Two hand-set air valves stand on top of a spray gun. Each needs a screwed-in body that guides and seals its stem. Heights are from the gun's top face.
- Gun: M10x1 thread down to -9.6; mouth 10.3 mm across and 1.6 deep for an O-ring 8.5x1. The second valve stands 24 mm away.
- Stem: M6x0.75 above -1 mm when half open, a 5 mm shank below; it moves 1.5 mm either way.
- An O-ring 5x1 must seal the shank and give the stem some drag.
- A 7 mm clip on the stem, top face at -9.5 when half open, must stop it at full opening.
- A 3 mm lock nut tightens on top. The knob comes down to 11.3 mm.
- Air at 7 bar lifts the body with 58 N.
- Fitted with a spanner.
- 4,000 a year, two for each gun.

With 58 N to hold, strength does not decide. Quick turning and a smooth-running fine thread do, so the body is C360 brass, turned from bar and nickel plated.

The clip fixes the length below the face. It rises 1.5 mm from -9.5, so the body ends at -8 mm. Above the face a 13 mm hexagon, 5.7 mm high, gives the spanner its grip and leaves 5.6 mm under the lowered knob for the 3 mm nut.

Under the hexagon the spigot is relieved to 8.7 mm. In the 10.3 mm mouth that leaves 0.8 mm for the 1 mm O-ring, a 20% squeeze.

Inside, the M6 thread runs from the top to -4.2 mm, and a 5.3 mm bore clears the shank below. A groove 6.6 mm across and 1.3 mm wide holds the stem's O-ring with the same 20% squeeze. It starts 1.1 mm above the lower end.

The part in FreeCAD (millimetres):

```python
"""Valve body."""

import FreeCAD as App
import Part
from FreeCAD import Vector
from math import cos, pi, radians, sin, tan


def cone(big, small, included):
    """The length of a cone between two diameters."""
    return (big - small) / 2 / tan(radians(included / 2))


VALVE_THREAD = 10
STEM_THREAD = 6
STEM_TAP_DRILL = 5.3
THREAD_LEAD = 0.7
PORT_MOUTH = 0.4
VALVE_MOUTH = 1.6
VALVE_HEX = 13
VALVE_HEX_D = 14.8
VALVE_HEX_FACE_D = 12.8
VALVE_HEX_HEIGHT = 5.7
HEX_EDGE = cone(VALVE_HEX_D, VALVE_HEX_FACE_D, 140)
VALVE_SPIGOT = 8
VALVE_RELIEF = (8.7, -VALVE_MOUTH, VALVE_MOUTH)
GLAND_GROOVE = (6.6, -6.9, 1.3)
STEM_TAP_END = -4.2

relief_d, relief_start, relief_width = VALVE_RELIEF
groove_d, groove_start, groove_width = GLAND_GROOVE

# Diameters and heights, up the outside
VALVE_OUTSIDE = [
    (VALVE_THREAD - 2 * THREAD_LEAD, -VALVE_SPIGOT),
    (VALVE_THREAD, -VALVE_SPIGOT + THREAD_LEAD),
    (VALVE_THREAD, relief_start),
    (relief_d, relief_start),
    (relief_d, relief_start + relief_width),
    (VALVE_HEX_FACE_D, 0),
    (VALVE_HEX_D, HEX_EDGE),
    (VALVE_HEX_D, VALVE_HEX_HEIGHT - HEX_EDGE),
    (VALVE_HEX_FACE_D, VALVE_HEX_HEIGHT),
]

# and back down the bore, with a 90 degree countersink at each end
VALVE_BORE = [
    (STEM_THREAD + PORT_MOUTH, VALVE_HEX_HEIGHT),
    (STEM_THREAD, VALVE_HEX_HEIGHT - PORT_MOUTH / 2),
    (STEM_THREAD, STEM_TAP_END),
    (STEM_TAP_DRILL, STEM_TAP_END),
    (STEM_TAP_DRILL, groove_start + groove_width),
    (groove_d, groove_start + groove_width),
    (groove_d, groove_start),
    (STEM_TAP_DRILL, groove_start),
    (STEM_TAP_DRILL, -VALVE_SPIGOT + PORT_MOUTH / 2),
    (STEM_TAP_DRILL + PORT_MOUTH, -VALVE_SPIGOT),
]


def section(outline):
    """The half section inside a closed outline of diameters and heights."""
    points = [Vector(0, d / 2, at) for d, at in outline]
    return Part.Face(Part.makePolygon(points + points[:1]))


def hexagon(across_flats, z):
    """A hexagon with a corner on +x."""
    r = across_flats / 2 / cos(pi / 6)
    points = [Vector(r * cos(i * pi / 3), r * sin(i * pi / 3), z) for i in range(6)]
    return Part.Face(Part.makePolygon(points + points[:1]))


body = section(VALVE_OUTSIDE + VALVE_BORE).revolve(Vector(0, 0, 0), Vector(0, 0, 1), 360)
body = body.common(hexagon(VALVE_HEX, -2 * VALVE_SPIGOT).extrude(Vector(0, 0, 4 * VALVE_SPIGOT)))

result = body.removeSplitter()
Part.show(result)
```
